- It encloses the mouth of a horizontal furnace tube and collects spent gas, including steam, with about 50 m³/h of room air.
- Datum: back of the cabinet's face plate, on the tube's axis. The plate's opening is 290 mm across and must stay clear.
- The tube, 227 mm outside, comes in from the far end; its mouth lies 120 mm from the datum.
- A bead on the tube ends at 244 mm. Behind it lie 12 mm of fibre rope, then a ring with a 239 mm hole that closes the far end.
- An exhaust stub, 50.8 mm outside, leaves horizontally to the rear at 150 mm.
- Frame uprights stand 185 mm in front of the axis and 220 mm behind it. The next tube is 419 mm higher.
- The closing door may push the tube against the ring with 110 N.
- 80 a year.

Spent gas must be caught all round the tube's mouth, though it leaves by one stub at the side. A plain cylinder does this. Its bore of 302 mm leaves 37.5 mm round the tube, a ring of 31,200 mm². That is 17 times the stub's bore, so the resistance lies in the stub and the suction spreads round the mouth.

The bore also clears the face plate's 290 mm opening by 6 mm all round. Outside, at 305 mm, the can passes the nearer upright by 32.5 mm. Its length follows from the tube: 244 mm to the bead's end and 12 mm of rope make 256.

It is 1.5 mm 316L sheet, cut flat with the stub's hole, rolled and seam welded. At 80 a year this needs no tool. The hole is 51 mm, 0.2 over the stub, so the stub slips in for welding. In the flat blank it is an oval, 51.5 mm round the can and 51 mm along it; a round one would close to 50.5 mm at the bore when rolled.

Warm, moist gas touches the inside, so the can is electropolished after its seam is welded. The welds to face plate, ring and stub are made later, in the frame; they are pickled and rinsed inside, through the plate's opening, before the tube goes in.

The model, in FreeCAD:

```python
"""Scavenger can."""

import FreeCAD as App
import Part
from FreeCAD import Vector

SKIN = 1.5
CAN_D = 305
CAN_L = 256
STUB_D = 50.8
STUB_X = 150

X = Vector(1, 0, 0)
Y = Vector(0, 1, 0)

can = Part.makeCylinder(CAN_D / 2, CAN_L, Vector(0, 0, 0), X)
bore = Part.makeCylinder(CAN_D / 2 - SKIN, CAN_L, Vector(0, 0, 0), X)
stub_hole = Part.makeCylinder((STUB_D + 0.2) / 2, CAN_D, Vector(STUB_X, 0, 0), Y)

result = can.cut(bore).cut(stub_hole)
Part.show(result)
```
